The front wheel of a small robot bicycle turns in this part, which a steel stem steers. Datum: the wheel's centre; z runs up the steering axis, x rearward.

What it has to meet:
- Wheel: 65 mm across, 20 mm wide, on an M6 bolt. The spacers on the bolt measure 32 mm over their ends.
- Stem foot: 10 mm across, from z = 34.5 to 42.5, with a flat 1.2 mm deep that faces left, turned 15° to the rear. A 12 mm collar rests at z = 42.5. The joint must not turn or work loose.
- A bearing that stands still has its underside at z = 43.5; the part turns 30° each way beneath it.
- Wall knocks: 104 N rearward at the datum, many times a week.
- Hard indoor floors, room temperature.
- 300 a year.

Two legs and a crown, printed in resin as one piece: the legs are 32 mm apart to suit the spacers, and the crown clears the tyre by 2 mm.

The legs are 19.5 mm long fore and aft, the way the knock acts, and only 4.5 mm thick. Under the crown each sees 104 × 34.5 / 2 / 285 = 6 MPa.

The stem's socket is the hard spot. The knock twists the 10 mm foot in 8 mm of crown with 104 × 38.5 = 4,000 N mm, and the wall pressure reaches 6 × 4,000 / (10 × 8²) = 38 MPa. A bare 5 mm stem would double it. The socket is D-shaped, so the flat carries the steering torque, and 0.2 mm wider than the foot. Epoxy fills that play, and the crown is not strained as it would be by a press fit.

The inner corners have 3 mm fillets, and the bolt holes are 6.4 mm.

The part in CadQuery (millimetres):

```python
"""Fork. Its origin is the axle's centre, and z is the steering axis."""

import cadquery as cq

LEAD_IN = 0.3
BEARING_FLANGE_T = 1
RING_T = 1
PLAY = 0.4
PUSH_PLAY = 0.2
NOSE_UNDER = 44.5
FORK_L, FORK_W, FORK_LEG_T, FORK_TIP, FORK_TIP_R, CROWN_T = 19.5, 41, 4.5, 10, 8, 8
FORK_GAP = FORK_W - 2 * FORK_LEG_T
CROWN_TOP = NOSE_UNDER - BEARING_FLANGE_T - RING_T
STEM_FOOT = CROWN_TOP - CROWN_T
STEM_CLOCK = 15
FOOT_D = 10
FOOT_FLAT = 1.2
BOLT_D = 6

gap = (
    cq.Workplane("YZ")
    .rect(FORK_GAP, 2 * STEM_FOOT)
    .extrude(FORK_L, both=True)
    .edges("|X")
    .fillet(3)
)
bolt_hole = cq.Workplane("XZ").circle((BOLT_D + PLAY) / 2).extrude(FORK_W, both=True)

fork = (
    cq.Workplane("XZ")
    .center(0, (CROWN_TOP - FORK_TIP) / 2)
    .rect(FORK_L, CROWN_TOP + FORK_TIP)
    .extrude(FORK_W / 2, both=True)
    .edges("|Y")
    .edges("<Z")
    .fillet(FORK_TIP_R)
    .cut(gap)
    .faces("<Y or >Y")
    .edges()
    .fillet(0.6)
    .cut(bolt_hole)
)

# D-shaped socket for the stem's foot, with room for epoxy, so that no press fit strains the crown
socket = (
    cq.Workplane("XY")
    .circle((FOOT_D + PUSH_PLAY) / 2)
    .extrude(CROWN_T)
    .cut(
        cq.Workplane("XY")
        .center((FOOT_D + PUSH_PLAY) / 2, 0)
        .rect(2 * FOOT_FLAT, FOOT_D)
        .extrude(CROWN_T)
    )
    .rotate((0, 0, 0), (0, 0, 1), STEM_CLOCK - 90)
    .translate((0, 0, STEM_FOOT))
)
fork = (
    fork.cut(socket)
    .faces(">Z")
    .edges(
        cq.selectors.BoxSelector(
            (-FOOT_D / 2, -FOOT_D / 2, CROWN_TOP - 1),
            (FOOT_D / 2, FOOT_D / 2, CROWN_TOP + 1),
        )
    )
    .chamfer(LEAD_IN)
)

result = fork
```
